Four keys and four signal lamps on a robotic mower need one part that passes finger pressure and light through the cover and keeps rain off the circuit board. The board lies 7.0 mm under the cover's flat underside; the cover is 3.5 mm thick there. From the board's centre, the cover has four 9.6 mm key holes 7 mm toward the front and four 3.4 mm lamp holes 8 mm toward the rear, both rows at 7.5 and 22.5 mm to either side. A push switch with its top 5.0 mm above the board sits under each key hole. Screw bosses of 6 mm diameter stand 34 mm sideways and 18 mm fore and aft of the centre. The cover is splashed from all sides and used with gloves. Volume is 30,000 a year.

Sealing and pressing both ask for something soft, and the lamps ask for something that lets light through. Translucent silicone does all three and stays flexible in frost. It is pressed as one mat, 60 × 32 mm, which clears the screw bosses.

The mat's rim is 7.9 mm tall in a 7.0 mm gap. Tightening the board's screws squeezes it by 0.9 mm, and its 1.3 mm wide upper edge seals against the cover round all eight holes.

Inside the rim the roof is 1.2 mm thick, so it can flex. The squeeze lowers it: its middle is drawn 6.85 mm above the rim's foot, and comes to 6.85 × 7.0 / 7.9 = 6.07 mm above the board, 0.33 mm lower than the 6.40 mm drawn. Each 9 mm key is drawn 1.5 mm proud of the cover and so stands about 1.2 mm proud when fitted, still enough for a gloved finger, and has 0.3 mm of play all round. The 3 mm lamp studs, drawn flush with the cover, end about 0.3 mm below its surface.

Each key is flat underneath and presses its switch directly. Its underside is drawn 0.8 mm above the switch, and the sunken roof leaves 0.8 − 0.33 = 0.47 mm. A stud 0.4 mm high under the key would leave less than 0.1 mm. The moulding's tolerance can use that up, and a switch is then held down. A key that stands 1.2 mm proud can close the gap of 0.47 mm and still has about 0.7 mm for the switch's own travel.

CAD program (build123d, mm):

```python
"""Keypad. z = 0 lies on the board; the lamps shine through its small studs."""

import math
from build123d import *

HULL = 3.5
DRAFT = 1
CUT = Mode.SUBTRACT
KEYPAD_Z = 192
KEYPAD_Y, KEY_XS, KEY_Y, KEY_D, LAMP_Y, LAMP_D = -228, (-22.5, -7.5, 7.5, 22.5), -235, 9, -220, 3
KEYS_Z = 181.5
KEYS_HOLES = (68, 36)
KEYS_SQUEEZE = 0.45


def mirrored(half):
    """A closed run of rows from its half on +x."""
    return [*half, *((-row[0], *row[1:]) for row in half[::-1] if row[0])]


def box_plan(size, radius, y=0):
    return [(size[0] / 2, y - size[1] / 2, radius), (size[0] / 2, y + size[1] / 2, radius)]


def at_height(edges, *heights):
    """The edges that lie level at these heights."""
    return [edge for edge in edges if any(all(abs((edge @ t).Z - z) < 0.01 for t in (0, 0.5, 1)) for z in heights)]


def outline(plan, z=0, grow=0):
    """The face inside a symmetric plan of rounded corners, grown all round."""
    corners, arcs = mirrored(plan), []
    for before, (x, y, r), after in zip(corners[-1:] + corners, corners, corners[1:] + corners[:1]):
        a, b = (Vector(p[0] - x, p[1] - y).normalized() for p in (before, after))
        half, inward, convex = math.radians(a.get_angle(b)) / 2, (a + b).normalized(), math.copysign(1, b.cross(a).Z)
        centre = Vector(x, y, z) + inward * (r / math.sin(half))
        ends = [(Vector(x, y, z) + way * (r / math.tan(half)) - centre).normalized() for way in (a, b)]
        arcs.append([centre + way * (r + convex * grow) for way in (ends[0], -inward, ends[1])])
    edges = [e for arc, after in zip(arcs, arcs[1:] + arcs[:1]) for e in (Edge.make_three_point_arc(*arc), Edge.make_line(arc[2], after[0]))]
    return Face(Wire(edges))


def pad(plan, z0, z1, grow=0, draft=DRAFT, mode=Mode.ADD, edge=0):
    """Feature: a plan drawn from z0 to z1, narrowing by its draft; edge rounds its end at z1."""
    lean = abs(z1 - z0) * math.tan(math.radians(draft))
    body = Solid.make_loft([outline(plan, z0, grow).wire(), outline(plan, z1, grow - lean).wire()], ruled=True)
    add(body.fillet(edge, at_height(body.edges(), z1)) if edge else body, mode=mode)


def boss(d, z0, z1, draft=DRAFT, mode=Mode.ADD, edge=0):
    """Feature: a round boss or pocket from z0 to z1, narrowing by its draft; edge rounds its end at z1."""
    tip, plane = d / 2 - abs(z1 - z0) * math.tan(math.radians(draft)), Plane((0, 0, z0), (1, 0, 0), (0, 0, z1 - z0))
    body = Solid.make_cone(d / 2, tip, abs(z1 - z0), plane) if draft else Solid.make_cylinder(d / 2, abs(z1 - z0), plane)
    add(body.fillet(edge, at_height(body.edges(), z1)) if edge else body, mode=mode)


top, mat = KEYPAD_Z - HULL - KEYS_Z, box_plan((KEYS_HOLES[0] - 8, 32), 4)
with BuildPart() as keypad:
    pad(mat, -KEYS_SQUEEZE, top + KEYS_SQUEEZE)  # the rim seals against the cover
    pad(mat, -KEYS_SQUEEZE, top - 1.2, -1.8, mode=CUT)
    pad(mat, top + KEYS_SQUEEZE, top, -1.4, 10, CUT)
    with Locations(*((x, KEY_Y - KEYPAD_Y) for x in KEY_XS)):
        boss(KEY_D, top, top + HULL + 1.5, 3)  # flat underneath: the squeeze lowers the roof toward the switches
    with Locations(*((x, LAMP_Y - KEYPAD_Y) for x in KEY_XS)):
        boss(LAMP_D, top, top + HULL, 3)

result = keypad.part
```
